We need 1,500 rear housings a year for a vane drive on 10 bar air. Datum: its front rim, z rearward, x and y from the shaft's axis.

A 63.93 mm spigot enters 3.5 mm, with its own O-ring. A vane sweeps a 49 mm round from there to z = 13.5, with a 7 mm corner. An 11 x 1.5 O-ring seals the 11 mm shaft behind it. A 10 x 22 x 6 bearing (outer shoulder 18.6 mm) starts at z = 18 and carries 740 N.

Six M3 x 45 screws on a 58.5 mm circle, one at +y, end at z = -26.5. Two 3 mm pins at x = ±4.4, y = -16.3 end at z = 20.3, and a 2 mm dowel at x = -28.9 ends at z = 8.

Two M5 air fittings feed the chamber either side of a divider at -y; the blades stop 44 degrees from it. Outside stops and switch brackets must clamp on round the rear. A lever turns behind z = 26.5, and its 13.5 mm nose reaches the bearing.

Nearly every surface is round about the shaft, so this is a turned part from 6061-T6 bar, drilled from both ends and the side and then anodised.

The body is 68 mm. Behind it, a groove 2 mm wide and 63.5 mm at its root gives clamps something to hook into, and a 66 mm track carries them. The screw heads sink 7 mm into the rear face, in 6 mm holes that leave 0.75 mm of metal under the track.

The bearing's shoulder faces rearward, so the bearing is pressed in from outside, into a 21.995 mm seat. A shallow 50 mm dish lets the lever's nose reach it.

The air ports lie 22.5 degrees either side of the divider, clear of the blades' end positions. Each has a flat 10 mm sealing face, 5 mm of M5 thread and a 2.5 mm hole into the chamber. The thread's drill stops short of the chamber.

CAD program (OpenSCAD, mm):

```openscad
/*
Rear housing. Origin in its front rim.

The stations (_z) below count from the face of the drive's flange, 37.5 mm in front of that rim.
*/

$fn = 144;
eps = 0.01;

body_d = 68;
front_joint_z = 13.5;
rear_joint_z = 37.5;
body_end_z = 52;
track_groove_w = 2;  // stop holders and sensor brackets hook into this groove
track_groove_d = 63.5;
track_d = 66;
track_bore_d = 50;
rear_z = 63;
edge_break = 0.3;
lead_in = 0.4;
m5_d = 5;
m5_pitch = 0.8;
countersink = 0.15;  // a side, beyond the hole
pin_sink = 0.3;  // lead-in where a pin goes in
drill_angle = 140;
chamber_d = 49;
chamber_w = 20;
chamber_corner = 7;
spigot_d = 64;
spigot_h = 3.5;
shaft_cord = 1.5;
recess_w = 2.2;
recess_lead_in = 0.5;
shaft_ring_gap = 1.2;  // radial room of a shaft O-ring
shaft_gap = 0.2;  // radial, between the shaft and the walls that it passes
front_chamber_z = front_joint_z + spigot_h;
rear_chamber_z = rear_joint_z + spigot_h;
front_floor_z = front_chamber_z - chamber_w / 2;
rear_floor_z = rear_chamber_z + chamber_w / 2;
rear_len = rear_z - rear_joint_z;
screw_count = 6;
screw_circle_d = 58.5;
screw_hole_d = 3.4;
screw_sink_d = 6;
screw_sink_depth = 7;
pin_room = 0.6;  // spare depth beyond the end of a divider pin, which slides in here
pin_slip_d = 3.1;
dowel_depth = 5.5;
dowel_slip_d = 2.1;
dowel_circle_d = 57.8;  // one and a half diameters inside the spigot's edge, and clear of the O-ring's groove
divider_pin_len = 55;  // each runs from the front wall through both dividers and the partition into the rear wall
divider_pin_depth = 4.2;
divider_pin_x = 4.4;
divider_pin_y = 16.3;
pin_start_z = front_floor_z - divider_pin_depth;
pin_end_depth = pin_start_z + divider_pin_len + pin_room - rear_floor_z;
air_angle = 22.5;  // ports and ducts lie this far to each side of the dividers
port_z = 45.5;
port_face_d = 10;  // sealing face for an M5 push-in fitting
port_face_r = 33.4;
port_thread_depth = 5;
port_drill_depth = 6.5;
duct_d = 2.5;
duct_r = 20.5;
rear_od = 22;
rear_w = 6;
rear_outer_d = 18.6;
bearing_relief = 0.5;  // the housing touches the outer ring only
seat_press = 0.005;  // seats under size: M7 once anodised
rear_seat_r = (rear_od - seat_press) / 2;
rear_seat_z = 55.5;
rear_bearing_end_z = rear_seat_z + rear_w;
rear_land_d = 11;

// The point at radius r, so many degrees round from the top.
function polar(r, angle) = [-r * sin(angle), r * cos(angle)];

screw_spots = [for (k = [0 : screw_count - 1]) polar(screw_circle_d / 2, 360 / screw_count * k)];
dowel_spot = polar(dowel_circle_d / 2, 90);
pin_spots = [for (side = [-1, 1]) [side * divider_pin_x, -divider_pin_y]];
air_angles = [180 - air_angle, 180 + air_angle];

function drill_point(d) = d / 2 / tan(drill_angle / 2);

// A place on the outside whose own Z points away from the axis.
module radial(angle, r, z) {
    rotate([0, 0, angle]) translate([0, r, z]) rotate([-90, 0, 0]) children();
}

// A countersunk hole down -Z: d to depth, then its pilot drill's diameter and point.
module blind_hole(d, depth, pilot_d = undef, pilot_depth = undef, sink = countersink) {
    steps = is_undef(pilot_d) ? [] : [[pilot_d / 2, -depth], [pilot_d / 2, -pilot_depth]];
    tip = is_undef(pilot_d) ? depth + drill_point(d) : pilot_depth + drill_point(pilot_d);
    rotate_extrude()
        polygon(concat(
            [[0, sink], [d / 2 + 2 * sink, sink], [d / 2, -sink], [d / 2, -depth]],
            steps,
            [[0, -tip]]
        ));
}

// The room that one vane sweeps, about its middle.
module chamber() {
    rotate_extrude()
        intersection() {
            offset(r = chamber_corner, $fn = 72)
                square([chamber_d - 2 * chamber_corner, chamber_w - 2 * chamber_corner], center = true);
            translate([0, -chamber_w])
                square([chamber_d, 2 * chamber_w]);
        }
}

// The spigot's seat, from its mouth at 0 to the joint face in its floor.
module socket() {
    rotate_extrude()
        polygon([
            [0, -eps],
            [spigot_d / 2 + lead_in, -eps],
            [spigot_d / 2 + lead_in, 0],
            [spigot_d / 2, lead_in],
            [spigot_d / 2, spigot_h],
            [0, spigot_h]
        ]);
}

// (radius, z) of a shaft seal's recess, from a chamber's floor into the wall.
function seal_recess_profile(shaft_d, floor) =
    let (r = shaft_d / 2 + shaft_ring_gap) [
        [shaft_d / 2 + shaft_cord, floor],
        [r, floor + recess_lead_in],
        [r, floor + recess_w],
        [shaft_d / 2 + shaft_gap, floor + recess_w]
    ];

// (radius, z) from the shaft's passage through the bearing's relief, its seat and the dish to the stop track's face.
function rear_seat_profile() =
    let (dish = rear_bearing_end_z - rear_joint_z, seat = rear_seat_z - rear_joint_z) [
        [rear_land_d / 2 + shaft_gap, seat - bearing_relief],
        [rear_outer_d / 2, seat - bearing_relief],
        [rear_outer_d / 2, seat],
        [rear_seat_r, seat],
        [rear_seat_r, dish - edge_break],
        [rear_seat_r + edge_break, dish],
        [track_bore_d / 2, dish],
        [track_bore_d / 2, rear_len - edge_break],
        [track_bore_d / 2 + edge_break, rear_len]
    ];

step = body_end_z - rear_joint_z;
floor = rear_floor_z - rear_joint_z;

// Body, clamping groove and stop track
module body() {
    rotate_extrude()
        polygon([
            [0, 0],
            [body_d / 2 - edge_break, 0],
            [body_d / 2, edge_break],
            [body_d / 2, step - edge_break],
            [body_d / 2 - edge_break, step],
            [track_groove_d / 2, step],
            [track_groove_d / 2, step + track_groove_w],
            [track_d / 2, step + track_groove_w],
            [track_d / 2, rear_len - edge_break],
            [track_d / 2 - edge_break, rear_len],
            [0, rear_len]
        ]);
}

// Shaft seal's recess, bearing seat and dish
module rear_bore() {
    rotate_extrude()
        polygon(concat(
            [[0, floor - eps], [rear_land_d / 2 + shaft_cord, floor - eps]],
            seal_recess_profile(rear_land_d, floor),
            rear_seat_profile(),
            [[track_bore_d / 2 + edge_break, rear_len + eps], [0, rear_len + eps]]
        ));
}

module screw_hole() {
    translate([0, 0, spigot_h - eps])
        cylinder(d = screw_hole_d, h = rear_len - spigot_h + 2 * eps);
    translate([0, 0, rear_len - screw_sink_depth])
        cylinder(d = screw_sink_d, h = screw_sink_depth + eps);
}

module air_port() {
    cylinder(d = port_face_d, h = body_d / 2 - port_face_r + eps);
    blind_hole(m5_d, port_thread_depth, m5_d - m5_pitch, port_drill_depth);
    translate([0, 0, duct_r - port_face_r])
        cylinder(d = duct_d, h = port_face_r - duct_r + eps);
}

difference() {
    body();
    socket();
    translate([0, 0, spigot_h]) chamber();
    rear_bore();

    // Housing screws, dowel and divider pins
    for (spot = screw_spots)
        translate(spot) screw_hole();
    translate([dowel_spot[0], dowel_spot[1], spigot_h])
        rotate([180, 0, 0])
            blind_hole(dowel_slip_d, dowel_depth, sink = pin_sink);
    for (spot = pin_spots)
        translate([spot[0], spot[1], floor])
            rotate([180, 0, 0])
                blind_hole(pin_slip_d, pin_end_depth, sink = pin_sink);

    // Air ports, M5
    for (angle = air_angles)
        radial(angle, port_face_r, port_z - rear_joint_z) air_port();
}
```
